- Seats a servo's lead in the end wall of its case, and keeps a tug on the lead away from the solder joints inside.
- Datum: the lead's centre line, where it crosses the wall's inner face; mm.
- Lead: three insulated cores, each 1.0 across, lying flat side by side. Outside the case they may bend away at once.
- Wall: 0.9 thick. Its opening is 5.2 wide and 2.6 high, centred on the lead, with R0.8 at the two lower corners. The upper edge belongs to a second shell, which closes down on the piece.
- The piece must not rattle or turn in the opening.
- Dry use, frequent bending by hand.
- 100,000 a year, one to each lead.

A tug has to end at the wall, so the piece must hold both the cores and the case. TPU is soft enough to be squeezed and tough enough for lips. Moulded straight onto the lead, it bonds to the insulation and needs no clamp.

The neck is 5.6 x 3.0 mm in an opening of 5.2 x 2.6 mm, so the closing case squeezes it by 0.2 mm on every side. Its lower corners are rounded to follow the opening; the upper ones are sharper, under the straight edge.

Lips of 6.4 x 3.8 mm, each 0.8 mm thick, stand on both faces of the wall. They overlap the opening by 0.6 mm along every side, and by 0.27 mm at its two square upper corners, and stop the piece from being pulled out or pushed in.

Through the outer lip the cores' slot widens from 3.0 x 1.0 to 3.9 x 1.45 mm, so that they bend over a flare and not a sharp edge.

The model, in CadQuery:

```python
"""Grommet. Strain relief, moulded onto the lead and bonded to its insulation. Its axis is x; the groove for the case's wall begins at x = 0."""

from math import radians, tan
import cadquery as cq

LOWER_SEAM = 8.3
UPPER_SEAM = 17.5
DRAFT = 0.6
WALL = 1.0
ROOT_R = 0.25
LEAD_IN = 0.3
CORE_D = 1.0
LEAD_Z = 7.0
GROMMET_NECK_W, GROMMET_LIP, GROMMET_LIP_T, GROMMET_R, GROMMET_FLARE = 5.2, 0.6, 0.8, 0.8, 0.45
GROMMET_NECK_H = 2 * (LOWER_SEAM - LEAD_Z)
GROMMET_SQUEEZE = 0.2  # on every side of its neck: the closed case grips it, and its lips take a pull on the lead
SLOPE = tan(radians(DRAFT))
WAIST = (UPPER_SEAM - LOWER_SEAM) * SLOPE  # what the draft takes off each side between the seams
GROMMET_GROOVE = WALL - WAIST

mouth = GROMMET_GROOVE + GROMMET_LIP_T
neck = (
    cq.Sketch()
    .rect(GROMMET_NECK_W + 2 * GROMMET_SQUEEZE, GROMMET_NECK_H + 2 * GROMMET_SQUEEZE)
    .vertices("<Y")
    .fillet(GROMMET_R + GROMMET_SQUEEZE)
    .reset()
    .vertices(">Y")
    .fillet(2 * ROOT_R)
    .reset()
)
lip = (
    cq.Workplane("YZ")
    .rect(GROMMET_NECK_W + 2 * GROMMET_LIP, GROMMET_NECK_H + 2 * GROMMET_LIP)
    .extrude(GROMMET_LIP_T)
    .edges("|X")
    .fillet(GROMMET_R + GROMMET_LIP)
)
grommet = (
    cq.Workplane("YZ")
    .placeSketch(neck)
    .extrude(GROMMET_GROOVE)
    .union(lip.translate((-GROMMET_LIP_T, 0, 0)))
    .union(lip.translate((GROMMET_GROOVE, 0, 0)))
    .faces(">X")
    .edges()
    .fillet(LEAD_IN)
)

# the room of the three cores, flared in the outer lip, where they bend away
cores = cq.Workplane("YZ", origin=(-GROMMET_LIP_T, 0, 0)).slot2D(3 * CORE_D, CORE_D).extrude(mouth)
flare = (
    cq.Workplane("YZ", origin=(GROMMET_GROOVE, 0, 0))
    .slot2D(3 * CORE_D, CORE_D)
    .workplane(offset=GROMMET_LIP_T)
    .slot2D(3 * CORE_D + 2 * GROMMET_FLARE, CORE_D + GROMMET_FLARE)
    .loft()
)

result = grommet.cut(cores).cut(flare)
```
